- Holds the short mast of a drone's satellite antenna on one arm. The antenna contains the compass, so the mast may neither turn nor lean.
- Datum: the arm's axis, z up.
- Arm: eight-sided aluminium, 38 mm across flats, one flat on top. It must not be drilled.
- Mast: 10 mm tube, lower end at z 23. An M3 bolt crosses it 8 mm higher, square to the arm.
- Below the arm a matching half-clamp has ears with screw holes 29 mm to either side of the axis.
- Keep within 12 mm of the mast's axis along the arm.
- Someone may knock the antenna, at z 80, with 50 N.
- No steel masses near the compass; sun and pesticide.
- 3,000 a year.

Keeping a heading is a matter of shape, not friction. The clamp's inside copies the upper half of the eight-sided arm, so it can't roll, and the cross bolt and glue keep the mast from turning in its socket.

PA6-GF30 is stiff and non-magnetic, and moulding joins clamp and socket in one piece.

- The band is 16 mm long with a 3 mm shell. It stops 0.4 mm short of the arm's mid-plane, so the screws can draw it tight.
- Two bosses, 11.6 mm high, take 3.9 mm thread-forming screws from below. That saves nuts and inserts.
- The socket is 15 mm deep with a flared mouth. Its bore is 10.08 mm at the floor, but draft widens it to 10.37 mm under the flare. Outside it is eight-sided, 14.5 mm across at the bolt, which gives head and nut flat seats.
- Without glue, the socket doesn't keep the mast from leaning or turning: in that bore it can tip 0.9 degrees along the arm, about the bolt, and the bolt's play in the 3.1 mm holes of socket and mast lets it turn 1 degree either way. So the mast is set in epoxy glue, which fills the 0.04 to 0.18 mm all round it. The bore is roughened and wiped clean first, because glue holds poorly on smooth nylon. A jig, shaped like the arm below and holding the mast above by its upper cross hole, keeps it upright and on its heading until the glue is hard. After that, mast and foot can only be replaced together.
- The knock bends the socket's foot with 50 N x 57 mm = 2.9 N·m, or about 11 MPa; at the bolt hole it is at most 13.

The clamp's upright sides lean 4 degrees, because the mould halves shut on each other there. The bolt hole is drilled afterwards.

The part in FreeCAD (millimetres):

```python
"""Mast foot."""

import math
import FreeCAD as App
import Part
from FreeCAD import Vector

DRAFT = 1
CORE_DRAFT = 0.55
SHUT_OFF = 4  # the lean of an edge at which the mould's halves shut on each other
STUB_AF = 38
SHELL = 3
SPLIT_GAP = 0.4
EAR_TOP = 5
TAPPING_D = 3.9
TAPPING_BOSS = 12
MAST_D = 10
MAST_FOOT = 23
MAST_BAND = 16
MAST_SOCKET, MAST_SOCKET_AF, MAST_BOLT = 15, 14.5, 8  # MAST_BOLT: how far each cross bolt is from its end of the mast; the upper one holds the antenna


def tan(degrees):
    return math.tan(math.radians(degrees))


def polar(r, degrees):
    return r * math.cos(math.radians(degrees)), r * math.sin(math.radians(degrees))


def oblong(x, y, z, corner=0):
    """A centred rectangle of half sizes x and y, with round corners if asked."""
    signs = [(1, 1), (-1, 1), (-1, -1), (1, -1)]
    if not corner:
        points = [Vector(sx * x, sy * y, z) for sx, sy in signs]
        return Part.makePolygon([*points, points[0]])
    arcs = []
    for k, (sx, sy) in enumerate(signs):
        circle = Part.Circle(Vector(sx * (x - corner), sy * (y - corner), z), Vector(0, 0, 1), corner)
        arcs.append(Part.ArcOfCircle(circle, k * math.pi / 2, (k + 1) * math.pi / 2))
    edges = []
    for arc, after in zip(arcs, [*arcs[1:], arcs[0]]):
        edges += [arc.toShape(), Part.LineSegment(arc.EndPoint, after.StartPoint).toShape()]
    return Part.Wire(edges)


def both_sides(right):
    return [*right, *[(-x, y) for x, y in reversed(right)]]


def eight_flats(across):
    return [polar(across / 2 / math.cos(math.pi / 8), 22.5 + 45 * k) for k in range(8)]


def octagon(across, z):
    points = [Vector(x, y, z) for x, y in eight_flats(across)]
    return Part.makePolygon([*points, points[0]])


def oblong_prism(x, y, z0, z1, draft, corner=0):
    """A block from z0 to z1 that narrows by its draft."""
    lean = (z1 - z0) * tan(draft)
    return Part.makeLoft([oblong(x, y, z0, corner), oblong(x - lean, y - lean, z1, corner and corner - lean)], True, True)


def bosses(spots, d, z0, z1, draft):
    return [Part.makeCone(d / 2, d / 2 - (z1 - z0) * tan(draft), z1 - z0, Vector(x, y, z0)) for x, y in spots]


MAST_SCREWS = [(0, s * (STUB_AF / 2 + 10)) for s in (-1, 1)]


def mast_arch(across):
    """The upper half of an octagon whose upright sides lean."""
    side, top = eight_flats(across)[:2]
    outline = both_sides([(side[0] + side[1] * tan(SHUT_OFF), 0), side, top])
    points = [Vector(-MAST_BAND, y, z) for y, z in outline]
    return Part.Face(Part.makePolygon([*points, points[0]])).extrude(Vector(2 * MAST_BAND, 0, 0))


def mast_bore(floor):
    r = MAST_D / 2 + 0.04
    wide = r + MAST_SOCKET * tan(CORE_DRAFT)
    bore = Part.makeCone(r, wide, MAST_SOCKET - 0.5, Vector(0, 0, floor))
    mouth = Part.makeCone(wide, r + 0.6, 0.5, Vector(0, 0, floor + MAST_SOCKET - 0.5))
    return [bore, mouth]


half = STUB_AF / 2
clamp = mast_arch(STUB_AF + 2 * SHELL)
clamp = clamp.common(oblong_prism(MAST_BAND / 2, STUB_AF, SPLIT_GAP, STUB_AF, DRAFT))
ears = oblong_prism(6, half + 16, SPLIT_GAP, EAR_TOP, DRAFT, 4)

# Bosses of a split clamp for thread-forming screws
screw_bosses = bosses(MAST_SCREWS, 2.2 * TAPPING_D, SPLIT_GAP, TAPPING_BOSS, DRAFT)
screw_holes = bosses(MAST_SCREWS, 0.8 * TAPPING_D, SPLIT_GAP, TAPPING_BOSS, CORE_DRAFT)

socket_af = MAST_SOCKET_AF + 2 * (MAST_FOOT + MAST_BOLT - half) * tan(CORE_DRAFT)
socket_top = MAST_FOOT + MAST_SOCKET
socket_lean = (socket_top - half) * tan(CORE_DRAFT)
socket = Part.makeLoft([octagon(socket_af, half), octagon(socket_af - 2 * socket_lean, socket_top)], True, True)

clamp = clamp.multiFuse([ears, *screw_bosses, socket]).removeSplitter()
for hole in screw_holes:
    clamp = clamp.cut(hole)
for hole in mast_bore(MAST_FOOT):  # the gap round the mast is the glue's room
    clamp = clamp.cut(hole)
clamp = clamp.cut(Part.makeCylinder(3.1 / 2, 2 * MAST_D, Vector(0, -MAST_D, MAST_FOOT + MAST_BOLT), Vector(0, 1, 0)))
clamp = clamp.cut(mast_arch(STUB_AF))

result = clamp.removeSplitter()
Part.show(result)
```
